Background: a gear turns on a thin bearing round a fixed, hollow aluminium hub. This part keeps the bearing's inner ring on the hub. Datum: the hub's axis and top face, mm.
- Hub: bore 112, outside 150. Its top is level with the inner ring's top.
- Inner ring: 150 to 159 in diameter. The outer ring starts just beyond and turns.
- Four camera posts stand on this part, on a 134 circle. Their M5 studs are 8 long and screw into the hub through it; they need at least 5 of thread.
- A camera looks down through the hub's bore, which must stay clear.
- Upward shock from the gear: about 100 N.
- Indoors. One in each robot, 250 a year.

The posts' studs already pass through here, so they can do the clamping and no further screws are needed. A flat ring is enough, laser-cut from S235.

Thickness follows from the studs: 8 less 5 of thread leaves 3 mm. The outside is 156, which covers the inner ring by 3 all round and stays 1.5 inside its edge, so it can't touch the part that turns. The bore is 112, like the hub's, and leaves the camera's view open.

Four 5.5 holes give the M5 studs room to find their threads. The ring is tumbled to take off the laser's burr, then zinc-plated. Hub and bearing are level, so the ring mainly stops the bearing from lifting; it doesn't preload it.

The part in OpenSCAD (millimetres):

```openscad
// Clamp ring.

$fn = 256;

CLEAR_M5 = 5.5;  // ISO 273 medium
SHEET_T = 3;
THIN_BEARING = [150, 176, 13];
HUB_BORE = 112;
HUB_CIRCLE = 134;

HUB_SHOULDER = THIN_BEARING[0] + 6;
thickness = SHEET_T;

module circle_of(diameter, count, start = 0) {
    for (k = [0 : count - 1])
        rotate(start + k * 360 / count)
            translate([diameter / 2, 0])
                children();
}

linear_extrude(height = thickness)
    difference() {
        circle(d = HUB_SHOULDER);
        circle(d = HUB_BORE);
        circle_of(HUB_CIRCLE, 4, 45)
            circle(d = CLEAR_M5, $fn = 96);
    }
```
